In a robot's base, a cable chain rolls round the vertical axis as the robot turns. This piece guides the chain's outer side. Datum: that axis and the top of the floor ring on which the piece stands.

- Chain: outer radius 163 mm, 26 mm high. Its lower run lies on the floor, and its upper run between heights 112 and 138.
- Play beside the chain: 2 mm.
- The floor ring's outer radius is 166.5 mm, and the piece is welded to it.
- A shelf, at heights 109.5 to 111, is welded to the inside.
- Three cable trunks, up to 18 mm thick, leave the lower run outward within 22° either side of one direction.
- The base's inner wall is at radius 171 and ends at height 112. Above it turns a rim of inner radius 176, from height 115 up; straight above this piece, turning parts start at height 144.
- The chain rubs it through two shifts, with some damp.
- 300 a year.

The chain slides along this surface every cycle, and paint would rub off, so I use bare stainless 304. Sheet of 1.5 mm is laser-cut flat, rolled into a ring and welded at its seam.

The inner radius is 165 mm, which gives the chain its 2 mm of play. The outside is then 166.5 mm, flush with the floor ring for the weld, 4.5 mm clear of the base and 9.5 mm clear of the turning rim.

At 124 mm high, the wall covers the lower run, rises past the shelf and overlaps the upper run by 12 mm, so it guides both.

The trunks leave through a window 44° wide and 44 mm high, open at the bottom edge. The seam lies in the window's middle, so only the 80 mm above it has to be welded and dressed smooth.

CAD program (build123d, mm):

```python
"""Outer trough wall. Its seam and its window lie on +x."""

from build123d import *

def corners(u0, u1, v0, v1, r=0):
    return [(u, v, r) if r else (u, v) for u, v in ((u0, v0), (u1, v0), (u1, v1), (u0, v1))]


def outline(points, plane=Plane.XY):
    """A closed sketch through (u, v) or (u, v, corner radius)."""
    with BuildSketch(plane) as sketch:
        Polygon(*[p[:2] for p in points], align=None)
        for u, v, r in (p for p in points if len(p) == 3 and p[2]):
            fillet(sketch.vertices().sort_by_distance((u, v, 0))[0], r)
    face = sketch.sketch.face()
    return face if face.normal_at().dot(plane.z_dir) > 0 else -face


def turn(points, plane=Plane.XY, mode=Mode.ADD):
    """Revolves an outline of (radius, height) about the plane's normal."""
    revolve(outline(points, Plane(plane.origin, plane.x_dir, -plane.y_dir)), Axis(plane.origin, plane.z_dir), mode=mode)


def turn_arc(points, plane, first, last):
    """Like turn, between two angles."""
    revolve(outline(points, Plane(plane.location * Rot(0, 0, first) * Rot(90, 0, 0))), Axis(plane.origin, plane.z_dir), last - first)


CHAIN = (119, 163, 26)
TROUGH_SHEET, TROUGH_PLAY, TROUGH_HEIGHT = 1.5, 2, 124  # play: on each side of the chain
TROUGH_RADII = CHAIN[0] - TROUGH_PLAY, CHAIN[1] + TROUGH_PLAY
TROUGH_WINDOW = (198, 44, 44)  # for the trunks: angle of its middle once fitted in the base (here it lies on +x), degrees wide, height

r, (_, wide, high) = TROUGH_RADII[1], TROUGH_WINDOW
with BuildPart() as piece:
    turn(corners(r, r + TROUGH_SHEET, 0, TROUGH_HEIGHT))
    with BuildPart(mode=Mode.SUBTRACT):
        turn_arc(corners(r - 1, r + TROUGH_SHEET + 1, -1, high), Plane.XY, -wide / 2, wide / 2)

result = piece.part
```
